Body for a three-jaw air gripper: 7 bar, 5 to 90 °C, 1,500 a year. In mm; z from jaw face, r from axis.

- Levers: three at 120°, 10.3 wide, swinging 10°, tails to z 27; closed, their arms land on z 11.5.
- Pins: r 19.5, z 5, 20 long, shank 2.97, knurled seat 4.08 × 3.2 under a 6.2 × 1.5 head; 360 N.
- Pistons: radial, z 24.5, heads from r 7.5 to 10.9, lip seals 13 (13.3 free).
- Plunger: axial, 10.95, up to z 24.2; its spring seats at z 24.7.
- Host plate: M4 screws on a 43 circle, between levers; 3 × 4 dowels at r 16, ±90° from one lever; central air, O-ring 10 × 1.
- Side air: M5 fitting; one M5 plug shuts the spare inlet.
- Pressure piece: legs in three 4 mm holes 12 deep, r 15, between levers; 1.6 cross pins, z 2.8 to 5.8.

Seals need smooth, untapered bores, and the body is too thick to mould without sinks. So it is turned and milled from unfilled acetal bar, 50 mm across and 35 high.

The slots are 10.5 mm wide, 0.1 mm clear of the levers on each side. Cheeks 4.75 mm thick carry the pins: half of 360 N on a 3.2 × 4.08 mm seat is 14 MPa. The pin hole is 6.4 then 4 mm in the near cheek, 3 mm in the far one.

Each cylinder opens through a 13.5 mm mouth, which the free seal passes untouched, and a 15° lead-in. Its floor is relieved by 0.5 mm so that air reaches under the piston. That leaves 1.5 mm of wall to the 11 mm guide bore.

Drillings at z 27.5 join the cylinders to both M5 inlets. The back recess, 0.75 mm deep, squeezes the O-ring by a quarter. One dowel has a hole, the other a slot.

The part in FreeCAD (millimetres):

```python
"""Housing."""

import FreeCAD as App
import Part
from FreeCAD import Vector
from math import cos, radians, sin, sqrt, tan

JAWS = 3
JAW_ANGLES = [90 + 360 / JAWS * i for i in range(JAWS)]
BAY_ANGLES = [angle + 180 for angle in JAW_ANGLES]  # the recesses between the jaws
PIVOT_R, PIVOT_Z = 19.5, 5
BODY_D, BODY_H, EDGE = 50, 35, 0.3
LAND_D, LAND_FOOT_D, LAND_H = 24.5, 25.4, 0.3
SLOT_W, SLOT_EDGE, CHEEKS_W = 10.5, 0.4, 20
STOP_Z, STOP_R = 11.5, 12  # the slots' floor, on which the closed jaws land
RELIEF_Z, RELIEF_CORNER, CHANNEL_R = 13, 3.5, 17  # room for a jaw's root and tail
BAY_H, BAY_FILLET, RIB_R = 16.5, 5, 2.7
SLOPE_R = 20.2  # foot of a recess's 45 degree roof
LEG_R, LEG_D, LEG_EDGE = 15, 4, 0.2
LEG_DEPTH = 12
WINDOW_W, WINDOW_L, WINDOW_Z = 1.8, 4.6, 4.3
MOUNT_R, MOUNT_D = 21.5, 4.3  # ISO 273 fine clearance for M4, on a 43 pitch circle
POCKET_W, POCKET_Z = 7.4, 24.5  # takes an ISO 4762 M4 head
LABEL_ANGLE, LABEL_Z, LABEL_W, LABEL_L, LABEL_DEPTH = 295, 26.7, 4, 11.6, 0.4
DOWEL_R, DOWEL_D, DOWEL_DEPTH, DOWEL_SLOT_L = 16, 3, 5, 4  # an H7 hole and a slot for the host's ISO 2338 dowels
DOWEL_PILOT_D, DOWEL_PILOT_DEPTH = 2.8, 6
GUIDE_D, GUIDE_Z = 11, 24.7  # bore for the synchroniser's plunger; its floor seats the spring
BORE_Z = 24.5
MOUTH_D = 13.5
BORE_D, BORE_FLOOR_R, LEAD_IN = 13, 7.5, 15
HEAD_ROOM_D, HEAD_ROOM = 9, 0.5  # lets the air under a piston that is home
AIR_D, AIR_Z = 2.2, 27.5  # the drillings from the axis to the bores
PORT_D, PORT_PITCH = 5, 0.8
PORT_ANGLE = JAW_ANGLES[1]  # the side port lies parallel to this jaw's pin, and its feed meets this jaw's drilling
PORT_R, PORT_THREAD, PORT_DEPTH, FEED_R, FEED_D = 3.5, 6, 7.5, 4.5, 2
PORT_FACE_D, PORT_FACE = 12, 23.4  # seats an M5 push-in fitting of 10 across flats
DIRECT_THREAD, DIRECT_DEPTH, PLUG_SEAT_D, PLUG_SEAT_DEPTH = 7.5, 8.8, 9, 2.3  # direct connection in the back face
FACE_SEAL_D, FACE_SEAL_DEPTH = 11.9, 0.75  # grips a 10 x 1 O-ring, which the host's plate squeezes by a quarter
PIN_HEAD_H = 1.5
PIN_HEAD_HOLE_D = 6.4
PIN_HOLE_D = 3
PIN_SINK_D = 3.6
PIN_SEAT_HOLE_D = 4
BODY_R = BODY_D / 2
LEAD_IN_L = (MOUTH_D - BORE_D) / 2 / tan(radians(LEAD_IN))
PORT_DRILL_D = PORT_D - PORT_PITCH
DRILL_POINT = 118

X, Y, Z = Vector(1, 0, 0), Vector(0, 1, 0), Vector(0, 0, 1)


def cut_around(body, angles, *tools):
    """Cut tools that are drawn about +x, turned about the main axis to each of these angles."""
    for angle in angles:
        for tool in tools:
            body = body.cut(tool.rotated(Vector(0, 0, 0), Z, angle))
    return body


def polygon_face(points):
    return Part.Face(Part.makePolygon(points + points[:1]))


def turned(points, axis):
    """A closed profile, revolved about an axis through the origin."""
    return polygon_face(points).revolve(Vector(0, 0, 0), axis, 360)


def slotted(length, width, height):
    """A round-ended slot along x, going up from the origin."""
    x, r = (length - width) / 2, width / 2
    outline = Part.Wire([
        Part.LineSegment(Vector(-x, -r, 0), Vector(x, -r, 0)).toShape(),
        Part.Arc(Vector(x, -r, 0), Vector(x + r, 0, 0), Vector(x, r, 0)).toShape(),
        Part.LineSegment(Vector(x, r, 0), Vector(-x, r, 0)).toShape(),
        Part.Arc(Vector(-x, r, 0), Vector(-x - r, 0, 0), Vector(-x, -r, 0)).toShape(),
    ])
    return Part.Face(outline).extrude(Z * height)


def drilled(d, depth):
    """A drilled hole with its point, going down from the origin."""
    point = d / 2 / tan(radians(DRILL_POINT / 2))
    return turned(
        [Vector(0, 0, 0), Vector(0, 0, -depth - point), Vector(d / 2, 0, -depth), Vector(d / 2, 0, 0)], Z
    )


def bay_points():
    """Half of a recess about +x: both ends and the middle of the blend, and the wall's end outside the body."""
    turn = radians(180 / JAWS)
    along_wall = Vector(cos(turn), sin(turn), 0)
    off_wall = Vector(sin(turn), -cos(turn), 0)
    rib = Vector(LEG_R, 0, 0)
    off = CHEEKS_W / 2 + BAY_FILLET - rib.dot(off_wall)
    blend = rib + off_wall * off + along_wall * sqrt((BAY_FILLET + RIB_R) ** 2 - off**2)
    on_rib = rib + (blend - rib).normalize() * RIB_R
    on_wall = blend - off_wall * BAY_FILLET
    middle = blend + (on_rib + on_wall - blend * 2).normalize() * BAY_FILLET
    return on_rib, middle, on_wall, on_wall + along_wall * (BODY_R / 2)


def bay_outline():
    on_rib, middle, on_wall, end = bay_points()
    on_rib_2, middle_2, on_wall_2, end_2 = [Vector(p.x, -p.y, 0) for p in bay_points()]
    return Part.Face(Part.Wire([
        Part.makePolygon([on_wall, end, Vector(BODY_D, 0, 0), end_2, on_wall_2]),
        Part.Arc(on_wall_2, middle_2, on_rib_2).toShape(),
        Part.Arc(on_rib_2, Vector(LEG_R + RIB_R, 0, 0), on_rib).toShape(),
        Part.Arc(on_rib, middle, on_wall).toShape(),
    ]))


# Body with the channels for the tails and the cylinders' mouths, chamfered round their rims
shoulder_z = BORE_Z - sqrt((MOUTH_D / 2) ** 2 - (SLOT_W / 2) ** 2)
shoulders = [Vector(CHANNEL_R, -SLOT_W / 2, shoulder_z), Vector(CHANNEL_R, SLOT_W / 2, shoulder_z)]
channel = Part.Face(Part.Wire([
    Part.makePolygon([
        shoulders[1],
        Vector(CHANNEL_R, SLOT_W / 2, 0),
        Vector(CHANNEL_R, -SLOT_W / 2, 0),
        shoulders[0],
    ]),
    Part.Arc(shoulders[0], Vector(CHANNEL_R, 0, BORE_Z + MOUTH_D / 2), shoulders[1]).toShape(),
])).extrude(X * BODY_R)
housing = cut_around(Part.makeCylinder(BODY_R, BODY_H), JAW_ANGLES, channel)
outside = max(housing.Faces, key=lambda face: face.Area)
rims = [
    edge
    for edge in outside.Edges
    if not isinstance(edge.Curve, Part.Circle) and edge.BoundBox.ZMax < BODY_H - EDGE
]
housing = housing.makeChamfer(SLOT_EDGE, rims)

# Three recesses, the chamfers of both ends, and the raised land
housing = cut_around(housing, BAY_ANGLES, bay_outline().extrude(Z * BAY_H))
ends = [face for face in housing.Faces if round(face.CenterOfMass.z, 3) in (0, BODY_H)]
housing = housing.makeChamfer(EDGE, [edge for face in ends for edge in face.Edges])
land = Part.makeCone(LAND_D / 2, LAND_FOOT_D / 2, LAND_H, Vector(0, 0, -LAND_H))
housing = housing.fuse(land)

# Sloping roof, screw pocket and window
rise = BODY_R + 1 - SLOPE_R
roof = polygon_face([
    Vector(SLOPE_R, -BODY_R, BAY_H),
    Vector(SLOPE_R + rise, -BODY_R, BAY_H),
    Vector(SLOPE_R + rise, -BODY_R, BAY_H + rise),
]).extrude(Y * BODY_D)
pocket = slotted(2 * (BODY_R - MOUNT_R) + POCKET_W, POCKET_W, POCKET_Z - BAY_H).translated(Vector(BODY_R, 0, BAY_H))
window = (
    slotted(WINDOW_L, WINDOW_W, 2 * RIB_R)
    .rotated(Vector(0, 0, 0), Y, 90)
    .translated(Vector(LEG_R, 0, WINDOW_Z))
)
leg_hole = turned([
    Vector(0, 0, 0),
    Vector(LEG_D / 2 + LEG_EDGE, 0, 0),
    Vector(LEG_D / 2, 0, LEG_EDGE),
    Vector(LEG_D / 2, 0, LEG_DEPTH),
    Vector(0, 0, LEG_DEPTH + LEG_D / 2 / tan(radians(DRILL_POINT / 2))),
], Z).translated(Vector(LEG_R, 0, 0))
mount_hole = Part.makeCylinder(MOUNT_D / 2, BODY_H - POCKET_Z, Vector(MOUNT_R, 0, POCKET_Z))
housing = cut_around(housing, BAY_ANGLES, roof, pocket, window, leg_hole, mount_hole)

# Jaw slot with chamfered lips, and the relief in its floor
side = [(SLOT_W / 2 + EDGE + LAND_H, -LAND_H), (SLOT_W / 2, EDGE), (SLOT_W / 2, STOP_Z)]
slot = polygon_face(
    [Vector(0, y, z) for y, z in side] + [Vector(0, -y, z) for y, z in reversed(side)]
).extrude(X * BODY_R)
relief = Part.makeBox(BODY_R, SLOT_W, RELIEF_Z - STOP_Z, Vector(STOP_R, -SLOT_W / 2, STOP_Z))
relief = relief.makeFillet(
    RELIEF_CORNER, [edge for edge in relief.Edges if abs(edge.tangentAt(edge.FirstParameter).z) > 0.5]
)
# Cylinder: lead-in for the seal, bore, head room and the drilling to the axis
cylinder = turned([
    Vector(BORE_FLOOR_R - HEAD_ROOM, 0, 0),
    Vector(BORE_FLOOR_R - HEAD_ROOM, 0, HEAD_ROOM_D / 2),
    Vector(BORE_FLOOR_R, 0, HEAD_ROOM_D / 2),
    Vector(BORE_FLOOR_R, 0, BORE_D / 2),
    Vector(CHANNEL_R - LEAD_IN_L, 0, BORE_D / 2),
    Vector(CHANNEL_R, 0, MOUTH_D / 2),
    Vector(CHANNEL_R, 0, 0),
], X).translated(Vector(0, 0, BORE_Z))
air = Part.makeCylinder(AIR_D / 2, BORE_FLOOR_R, Vector(0, 0, AIR_Z), X)
# Pin hole, in line through both cheeks
pin_hole = turned([
    Vector(0, -CHEEKS_W / 2, 0),
    Vector(PIN_HEAD_HOLE_D / 2, -CHEEKS_W / 2, 0),
    Vector(PIN_HEAD_HOLE_D / 2, -CHEEKS_W / 2 + PIN_HEAD_H, 0),
    Vector(PIN_SEAT_HOLE_D / 2, -CHEEKS_W / 2 + PIN_HEAD_H, 0),
    Vector(PIN_SEAT_HOLE_D / 2, 0, 0),
    Vector(PIN_HOLE_D / 2, 0, 0),
    Vector(PIN_HOLE_D / 2, CHEEKS_W / 2 - (PIN_SINK_D - PIN_HOLE_D) / 2, 0),
    Vector(PIN_SINK_D / 2, CHEEKS_W / 2, 0),
    Vector(0, CHEEKS_W / 2, 0),
], Y).translated(Vector(PIVOT_R, 0, PIVOT_Z))
housing = cut_around(housing, JAW_ANGLES, slot, relief, cylinder, air, pin_hole)

# Guide bore
housing = housing.cut(Part.makeCylinder(GUIDE_D / 2, GUIDE_Z))

# Back face: direct connection with seats for its O-ring and the plug, dowel hole and slot
for d, depth in ((FACE_SEAL_D, FACE_SEAL_DEPTH), (PLUG_SEAT_D, PLUG_SEAT_DEPTH), (PORT_D, DIRECT_THREAD), (PORT_DRILL_D, DIRECT_DEPTH)):
    housing = housing.cut(Part.makeCylinder(d / 2, depth, Vector(0, 0, BODY_H - depth)))
housing = (
    housing.cut(Part.makeCylinder(DOWEL_D / 2, DOWEL_DEPTH, Vector(DOWEL_R, 0, BODY_H - DOWEL_DEPTH)))
    .cut(drilled(DOWEL_PILOT_D, DOWEL_PILOT_DEPTH).translated(Vector(DOWEL_R, 0, BODY_H)))
    .cut(slotted(DOWEL_SLOT_L, DOWEL_D, DOWEL_DEPTH).translated(Vector(-DOWEL_R, 0, BODY_H - DOWEL_DEPTH)))
)

# Side port with its feed, and the label recess
port_origin = Vector(PORT_R, -PORT_FACE, AIR_Z)
port_face = Part.makeCylinder(PORT_FACE_D / 2, BODY_R - PORT_FACE + 1, port_origin, -Y)
port_thread = Part.makeCylinder(PORT_D / 2, PORT_THREAD, port_origin, Y)
port_drill = Part.makeCylinder(PORT_DRILL_D / 2, PORT_DEPTH, port_origin, Y)
feed = drilled(FEED_D, PORT_FACE).rotated(Vector(0, 0, 0), X, 90).translated(Vector(FEED_R, -PORT_FACE, AIR_Z))
housing = cut_around(housing, [PORT_ANGLE], port_face, port_thread, port_drill, feed)
label = (
    slotted(LABEL_L, LABEL_W, 2 * LABEL_DEPTH)
    .rotated(Vector(0, 0, 0), Y, 90)
    .translated(Vector(BODY_R - LABEL_DEPTH, 0, LABEL_Z))
)
housing = cut_around(housing, [LABEL_ANGLE], label)

result = housing.removeSplitter()
Part.show(result)
```
